Hair is drawn between two of these heated plates in a hair straightener, so each needs a smooth face, at least 35 mm flat by 80 mm long, at an even 185 °C, and must bear 30 N on that face. Measured from the face and the centreline, it has to hold a flat heater pack of 78 x 20.2 x 1.5 mm against its back, under a spring clip of 80 x 20.4 x 0.4 mm that pushes away with 40 N and whose back lies 6.4 mm deep; a rubber-booted sensor, 2.1 mm in diameter and 10 mm long, must touch it at mid-length. A carrier takes it endwise, with three hooks a side that reach in to 11.8 mm, undersides 6.3 mm deep, between side walls 13.1 mm from centre and above a floor 7.6 mm deep; the opening around it is 42.8 x 90.9 mm, and 600,000 are needed a year.

Everything the plate holds can slide in from an end, so one constant section does it all: extruded aluminium 6063-T6, sawn to 90 mm, polished and ceramic coated. Aluminium spreads the heat beyond the heater to the edges.

The face is 42 mm wide with 1.6 mm edge radii, so that hair doesn't crease; 38.8 mm stays flat. On heating by 165 K it grows 0.16 mm in width and 0.34 mm in length, inside the opening's play.

Two rails on the back stand 20.8 mm apart. Their inner lips hold the clip, and their outer lips run 0.1 mm below the carrier's hooks. The rails end 7.4 mm deep, just above the carrier's floor.

Beside each rail runs a 2.0 mm round groove that grips the 2.1 mm sensor. It is open along a slot, so the die needs no closed hollow. The second groove keeps the section symmetrical.

CAD program (CadQuery, mm):

```python
"""Plate."""

import math
import cadquery as cq

PLATE_L = 90
PLATE_W = 42
PLATE_EDGE = 1.6
PLATE_SKIRT = 3.2
PLATE_T, CHANNEL, RAIL, LIP, LIP_T, RAIL_Z = 1.6, 10.4, 1.2, 1.3, 1, -7.4  # rails on its back
GROOVE_D, GROOVE_WALL, GROOVE_MOUTH = 2, 1, 1.3  # beside each rail; one holds the thermistor
GROOVE_Y, GROOVE_Z = CHANNEL + RAIL + GROOVE_D / 2, -PLATE_T - GROOVE_D / 2
SIDES = (-1, 1)

half, web, lip = PLATE_W / 2, CHANNEL + RAIL, RAIL_Z + LIP_T
side = [(half, 0), (half, -PLATE_SKIRT), (half - PLATE_T, -PLATE_SKIRT), (half - PLATE_T, -PLATE_T), (web, -PLATE_T), (web, lip), (web + LIP, lip),
        (web + LIP, RAIL_Z), (CHANNEL - LIP, RAIL_Z), (CHANNEL - LIP, lip), (CHANNEL, lip), (CHANNEL, -PLATE_T)]
rounded = [side[k] for k in (1, 2, 3, 6, 7, 8, 9)]

plate = (
    cq.Workplane("YZ")
    .polyline([(-y, z) for y, z in side] + side[::-1])
    .close()
    .extrude(PLATE_L / 2, both=True)
)
plate = plate.edges("|X and >Z").fillet(PLATE_EDGE)
plate = (
    plate.edges("|X")
    .filter(lambda e: any(math.dist((abs(e.Center().y), e.Center().z), p) < 0.01 for p in rounded))
    .fillet(0.4)
)

grooves = cq.Workplane("YZ").pushPoints([(s * GROOVE_Y, GROOVE_Z) for s in SIDES])
walls = grooves.circle(GROOVE_D / 2 + GROOVE_WALL).extrude(PLATE_L / 2, both=True)
bores = grooves.circle(GROOVE_D / 2).extrude(PLATE_L / 2, both=True)
mouths = (
    cq.Workplane("YZ")
    .pushPoints([(s * (web + GROOVE_MOUTH / 2), GROOVE_Z - (GROOVE_D + GROOVE_WALL) / 2) for s in SIDES])
    .rect(GROOVE_MOUTH, GROOVE_D + GROOVE_WALL)
    .extrude(PLATE_L / 2, both=True)
)

result = plate.union(walls).cut(bores).cut(mouths)
```
